A toy robot's chest hatch has a round porthole through which a child sees the pilot. This piece closes it.

Datum: the floor of the hatch's seat, on the porthole's axis, outward positive.
- The seat is a pocket 31.9 mm across at its floor and 4.7 deep, widening slightly outward. A 29.2 mm hole lies behind it.
- The piece stays below the pocket's rim, so that it is not scratched when the robot lies on its chest.
- It is see-through, tinted dark red, and domed outward like a ship's porthole.
- It takes a thumb's push of 70 N inward without popping through.
- Any moulding mark stays clear of the pocket's wall.
- Slime and wet cloths touch it.
- 100,000 a year.

The porthole must be clear and take a hard thumb, so I mould it in tinted polycarbonate.

It is 31.6 mm across, which leaves 0.15 a side in the pocket. The foot is flat and overlaps the seat's ledge by 1.2 mm all round except at the gate, which is also the land for the cement. A push of 70 N spreads over about 115 mm² there, or 0.6 MPa.

Front and back are both domed, with 1.6 mm of wall at the centre, so the wall stays fairly even and the view is not much distorted. The crown of the dome is 3.8 high and lies 0.9 below the pocket's rim.

The gate sits on a small flat cut 0.45 into the rim. Its stub therefore clears the pocket's wall, and the face that shows has no mark.

The model, in CadQuery:

```python
"""Window."""

import math
import cadquery as cq

DRAFT = 1.0
PLAY = 0.15  # a side, in bearings and seats
GATE_ROOM = 0.6
WINDOW_D = 31.6


def tan(angle):
    return math.tan(math.radians(angle))


def dome_middle(top, radius, edge):
    """The middle of an arc that leaves the axis level at top and comes down to edge at that radius."""
    half = math.atan((top - edge) / radius)
    sphere = radius / math.sin(2 * half)
    return sphere * math.sin(half), top - sphere * (1 - math.cos(half))


def gate_flat(r, start, end):
    """A flat at +y on a round rim, which keeps the gate's mark off the bore round it."""
    near, far = r + PLAY - GATE_ROOM, 2 * r
    growth = 2 * (end - start) * tan(DRAFT)
    return (
        cq.Workplane("XY", origin=(0, (near + far) / 2, start))
        .rect(2 * r, far - near)
        .workplane(offset=end - start)
        .rect(2 * r + growth, far - near + growth)
        .loft(ruled=True)
    )


def make_window():
    r = WINDOW_D / 2
    window = (
        cq.Workplane("XZ")
        .moveTo(r - 1.6, 0)
        .lineTo(r, 0)
        .lineTo(r - 0.05, 2)
        .threePointArc(dome_middle(3.8, r - 0.05, 2), (0, 3.8))
        .lineTo(0, 2.2)
        .threePointArc(dome_middle(2.2, r - 1.7, 0.8), (r - 1.7, 0.8))
        .close()
        .revolve(360, (0, 0, 0), (0, 1, 0))
    )
    return window.cut(gate_flat(r, 0, 3))  # the gate's flat, at +y, which is the porthole's top when the robot stands


result = make_window()
```
